Four arms of a small quadcopter are tied together at the top by this plate, which also carries the flight controller or battery. The arms lie at 45, 135, 225 and 315 degrees. Distances are from the centre, along each arm.

What it has to do:
- Lie on each arm's flat root. M2.5 threads, 4 mm long and flush, sit at 35.5 mm (8 mm either side of the arm's middle) and 55.5 mm (11.5 mm either side). Screws are 6 mm long, in holes at least 5 mm deep. Their socket cap heads are 4.5 mm wide and 2.5 mm high.
- Square each arm against a step 1 mm high, which crosses it at 61.1 mm.
- Take 73 N of inward push from each arm at full thrust.
- Let wires come up from the arm's opening, 21 x 13 mm, centred at 46 mm, and in the middle.
- Hold packs about 40 or 70 mm wide with 20 mm straps, lengthwise or crosswise.

Used outdoors in dry weather. We need 50,000 a year.

A flat part with this many openings suits routed sheet. I choose 1.6 mm FR-4: it is stiff in its plane and lighter than aluminium of the same thickness. The 6 mm screws then reach 4.4 mm down, right through the insert and short of the hole's bottom.

Each corner ends in a straight edge at 61 mm, which leaves 0.1 mm to the arm's step, so the edge squares the arm. Between corners the sides curve in to 95.5 mm across, since nothing bears there.

Beside the outer screw holes about 24 mm of plate remains. The 73 N gives 73 / (24 x 1.6) = 2 MPa.

Slots 28 mm long lie in two rings, at 22.5 and 39 mm from the centre, for the narrow and the wide pack. All four sides are alike, so packs can lie either way. But the bare plate gives them no flat bed: the inner screws' heads stand 2.5 mm above it, 19.4 and 30.8 mm from the centre lines, so under the edges of a 40 mm pack and well inside a 70 mm one. The outer screws' heads, 31.1 and 47.4 mm from the centre lines, also lie under a 70 mm pack if it is longer than 90 mm. A tight strap can press them into a lithium pack, which may then catch fire. So I add two pads of firm EPDM rubber to the kit, 4 mm thick and 88 mm long: one 40 mm wide and one 70 mm, so that each leaves room for its pack's straps in the slots. They have 6 mm holes for the inner heads they cover, open to the pad's edge where they lie beside it, and end 1.1 mm short of the outer heads. All heads then stay 4 - 2.5 = 1.5 mm below the pack. The wide pad weighs just under 30 g. The kit's instructions must say that every pack lies on the pad of its width. The model below holds only the plate. A 28 mm centre hole and four ovals, 21.5 x 11 mm, pass the wires. Eight small spare holes complete the pattern.

The model, in CadQuery:

```python
"""Upper plate."""

import math

import cadquery as cq

RED_ANGLES, BLACK_ANGLES = (45, 135), (225, 315)
ARM_ANGLES = RED_ANGLES + BLACK_ANGLES
PLATE_T = 1.6
SEAT_X = 61                         # the plate ends here on the diagonals
UPPER_SCREWS = [(x, side * pitch / 2) for x, pitch in ((35.5, 16), (55.5, 23)) for side in (1, -1)]
SCREW_HOLE_D = 3                    # the heads stand 2.5 mm up, so packs lie on a 4 mm rubber pad
UPPER_CORNER_W, UPPER_WAIST, UPPER_R = 32, 95.5, 4
CENTRE_HOLE_D = 28
UPPER_SLOTS = [(22.5, 28, 10), (39, 28, 6)]     # from the centre, length, width
UPPER_OVAL = (45.5, 21.5, 11)
FLANK_HOLE, CORNER_HOLE = (32, 3.5), (24.5, 3)  # from the centre, diameter


def turned(point, degrees):
    """A point of the plan, turned about the frame's centre."""
    x, y = point
    c, s = math.cos(math.radians(degrees)), math.sin(math.radians(degrees))
    return x * c - y * s, x * s + y * c


def at_arms(points):
    """These points of one arm, repeated at all four."""
    return [turned(point, angle) for angle in ARM_ANGLES for point in points]


corner = [turned((SEAT_X, side * UPPER_CORNER_W / 2), 45) for side in (-1, 1)]
plan = cq.Workplane("XY").moveTo(*corner[0])
for quarter in range(0, 360, 90):
    plan = plan.lineTo(*turned(corner[1], quarter)).threePointArc(
        turned((0, UPPER_WAIST / 2), quarter), turned(corner[0], quarter + 90)
    )

plate = (
    plan.close()
    .extrude(PLATE_T)
    .edges("|Z")
    .fillet(UPPER_R)
    .faces(">Z")
    .workplane(origin=(0, 0, 0))
    .hole(CENTRE_HOLE_D)
)
for radius, length, width in UPPER_SLOTS:
    plate = plate.polarArray(radius, 0, 360, 4).slot2D(length, width, 90).cutThruAll()
plate = plate.polarArray(UPPER_OVAL[0], ARM_ANGLES[0], 360, 4).slot2D(*UPPER_OVAL[1:]).cutThruAll()
for (radius, diameter), start in ((FLANK_HOLE, 0), (CORNER_HOLE, ARM_ANGLES[0])):
    plate = plate.polarArray(radius, start, 360, 4).hole(diameter)
plate = plate.pushPoints(at_arms(UPPER_SCREWS)).hole(SCREW_HOLE_D)

result = plate
```
